- Job: anchors one end of the carrying handle of a 24 kg underwater vehicle to its pressure tube, without piercing the tube.
- Tube: 6061-T6, 180 mm outside, 6 mm wall. A flat spot face 20.4 mm across lies 88.8 mm from the tube's axis.
- Above: a 3 mm fairing roof rests on the part, its underside 107 mm from the axis. The handle's 6 mm seat lies on the roof.
- Screw: M6 x 20, so 11 mm of it reaches into the part.
- Load: 240 N straight up, in the worst case all on one end.
- Sea and fresh water, to 100 m.
- 40 a year.

The wall must stay whole, so the thread has to end inside the part. I turn a plain cylinder from 6061-T6, the tube's own alloy, and weld it round its foot.

- Diameter 20 mm, which drops into the spot face with 0.2 mm a side. The weld run is 63 mm long, so 240 N loads it with under 4 N/mm.
- Height 107 - 88.8 = 18.2 mm, so the roof is clamped between boss and handle.
- M6 thread 12.5 mm deep for the screw's 11 mm. The drill's point ends 15.6 mm down and leaves 2.6 mm of metal above the foot.
- In the screw, 240 N on 20 mm2 is 12 MPa.

The thread is tapped after welding, so heat cannot distort it. A 0.5 mm chamfer breaks the top edge.

The model, in build123d:

```python
"""Handle boss. z points outward from its foot, which lies 88.8 mm from the tube's axis."""

from build123d import *

FLAT_R = 88.8  # from the tube's axis to the floor of the spot face
BOSS_D = 20
HANDLE_THREAD = 12.5
PORT_D = 10.2
FAIRING_TOP = 110
FAIRING_WALL = 3
METRIC = {2.5: (0.45, 2.9), 3: (0.5, 3.4), 4: (0.7, 4.5), 5: (0.8, 5.5), 6: (1, 6.6), 10: (1.5, PORT_D)}
DOWN = (Align.CENTER, Align.CENTER, Align.MAX)
CUT = Mode.SUBTRACT


def holes(places, d, depth, above=0):
    """Plain holes, down each place's z."""
    with Locations(*[at * Pos(0, 0, above) for at in places]):
        Cylinder(d / 2, depth + above, align=DOWN, mode=CUT)


def drill_points(places, d, depth):
    with Locations(*[at * Pos(0, 0, -depth) for at in places]):
        Cone(0, d / 2, 0.3 * d, align=DOWN, mode=CUT)


def drill_depth(d, thread):
    return thread + 1.6 * METRIC[d][0]


def tapped(places, d, thread):
    """Blind tapped holes."""
    core = d - METRIC[d][0]
    holes(places, d, thread, 1)
    holes(places, core, drill_depth(d, thread))
    drill_points(places, core, drill_depth(d, thread))


def turned(*outline, mode=Mode.ADD):
    """Revolves (radius, z) points about z."""
    with BuildSketch(Plane.XZ) as section:
        Polygon(*outline, align=None)
    revolve(section.sketch, Axis.Z, mode=mode)


HANDLE_BOSS_H = FAIRING_TOP - FAIRING_WALL - FLAT_R


def boss_outline(d, height):
    return [(d / 2, 0), (d / 2, height - 0.5), (d / 2 - 0.5, height)]


height = HANDLE_BOSS_H
d = 6
thread = HANDLE_THREAD

with BuildPart() as part:
    turned((0, 0), *boss_outline(BOSS_D, height), (0, height))
    tapped([Pos(0, 0, height)], d, thread)

result = part.part
```
